Heights here count from a gearbox's inner floor: the output shaft runs in a 4 mm bush from -0.75 to 1.1 mm and a 6 mm collar from 7.0 to 13.6 mm, its tip stands at 31.2 mm, and the motor's face closes the lower end at -0.8 mm. A gear of 45 HRC sits on it from 1.1 to 3.2 mm, with four serrations on a 5.96 mm circle and flats 4.6 mm apart in its bore; a 0.2 mm washer, 8 mm across, goes under the collar with 0.2 mm of float, and the customer's coupler needs 6 mm round, two flats 4.5 mm apart over the last 5 mm and an M3 thread in the end. It carries 0.21 N m at 137 rpm, 1.17 N m in a stall and 10 N sideways at 28.7 mm, in dry rooms, at 500,000 a year.

The hard gear must bite into the shaft, so the shaft stays soft: free-cutting steel, turned from bar and nickel plated against rust. The side load bends it by only 10 × 15.1 = 151 N mm at the collar, or 7 MPa.

The gear's seat is 6.04 mm, so each serration cuts in by 0.04 mm. Two flats 4.5 mm apart back them up in a stall. The gear slides on from the lower end and stops against a 7.5 mm shoulder, whose other side runs on the washer.

Below the seat, the 3.9 mm journal has extra play, because the bush closes as it is pressed in. It ends 0.3 mm above the motor's face. The shank is 5.96 mm, for 0.04 mm of play in the collar.

The M3 thread is 6 mm deep in an 8.5 mm hole. Beside the flats it leaves a wall of 0.75 mm, and 0.5 mm at the countersink, the thinnest on the shaft.

CAD program (OpenSCAD, mm):

```openscad
// Output shaft. Its lower end is z = 0, 0.5 mm below the gearbox's inner floor; the tip points up.

$fn = 96;

CUP_H = 11.3;
SHEET = 0.8;
NOTCH_DEPTH = 1.8;
COLLAR_FLANGE_H = 1.7;
// output face: 6 round, 4.5 across flats, tapped M3
SHAFT_D = 6;
SHAFT_OUT = 21.7;
SHAFT_CHAMFER = 0.3;
FLATS = 4.5;
FLAT_L = 5;
END_THREAD = 3;
END_PITCH = 0.5;
END_SINK = 3.5;
END_THREAD_L = 6;
END_DRILL_L = 8.5;
SHOULDER_D = 7.5;
GEAR_SEAT_D = 6;
JOURNAL_D = 4;
// the bush's bore closes as it is pressed into the floor, and the can lies under the journal's end
JOURNAL_PLAY = 0.1;
JOURNAL_SUNK = 0.3;
RUN = 0.04;
PRESS = 0.04;
END_PLAY = 0.2;
WASHER_T = 0.2;
LOW_ROW_TOP = 3.2;
BUSH_H = 1.1;
CAN_L = 35.5;
CAP_H = 2.5;
TAG_OUT = 7;
MOTOR_L = CAN_L + CAP_H;
FACE_Z = TAG_OUT + MOTOR_L;
FLOOR_Z = FACE_Z + SHEET;
COVER_Z = FACE_Z + CUP_H - NOTCH_DEPTH;
TIP_Z = COVER_Z + SHEET + SHAFT_OUT;
ROOM = COVER_Z - FLOOR_Z;
SHAFT_FOOT = JOURNAL_SUNK - SHEET;
SHAFT_L = TIP_Z - FLOOR_Z - SHAFT_FOOT;
GEAR_SEAT_FROM = BUSH_H - SHAFT_FOOT;
GEAR_SEAT_TO = LOW_ROW_TOP - SHAFT_FOOT;
SHOULDER_TOP = ROOM - COLLAR_FLANGE_H - END_PLAY - WASHER_T - SHAFT_FOOT;

eps = 0.01;

journal = (JOURNAL_D - JOURNAL_PLAY) / 2;
seat = (GEAR_SEAT_D + PRESS) / 2;
shoulder = SHOULDER_D / 2;
shank = (SHAFT_D - RUN) / 2;
edge = SHAFT_CHAMFER;

core = (END_THREAD - END_PITCH) / 2;
point = core / tan(70);

// Cutters that leave FLATS between them, from one level to another.
module flats(from, to) {
    for (side = [-1, 1])
        translate([-SHAFT_D, side * FLATS - FLATS / 2, from])
            cube([2 * SHAFT_D, FLATS, to - from]);
}

// Inner journal and gear seat; the seat runs a little way into the shoulder.
module gear_end() {
    difference() {
        rotate_extrude()
            polygon([
                [0, 0],
                [journal - edge / 2, 0],
                [journal, edge / 2],
                [journal, GEAR_SEAT_FROM],
                [seat - edge, GEAR_SEAT_FROM],
                [seat, GEAR_SEAT_FROM + edge],
                [seat, GEAR_SEAT_TO + eps],
                [0, GEAR_SEAT_TO + eps]
            ]);
        flats(GEAR_SEAT_FROM - eps, GEAR_SEAT_TO + 2 * eps);
    }
}

// Shoulder and shank, up to the tip.
module output_end() {
    difference() {
        rotate_extrude()
            polygon([
                [0, GEAR_SEAT_TO],
                [shoulder, GEAR_SEAT_TO],
                [shoulder, SHOULDER_TOP],
                [shank, SHOULDER_TOP],
                [shank, SHAFT_L - edge],
                [shank - edge, SHAFT_L],
                [0, SHAFT_L]
            ]);
        flats(SHAFT_L - FLAT_L, SHAFT_L + eps);
        end_thread();
    }
}

// Countersunk thread and its core drill, with the drill's point.
module end_thread() {
    rotate_extrude()
        polygon([
            [0, SHAFT_L - END_DRILL_L],
            [core, SHAFT_L - END_DRILL_L + point],
            [core, SHAFT_L - END_THREAD_L],
            [END_THREAD / 2, SHAFT_L - END_THREAD_L],
            [END_THREAD / 2, SHAFT_L - (END_SINK - END_THREAD) / 2],
            [END_SINK / 2 + eps, SHAFT_L + eps],
            [0, SHAFT_L + eps]
        ]);
}

union() {
    gear_end();
    output_end();
}
```
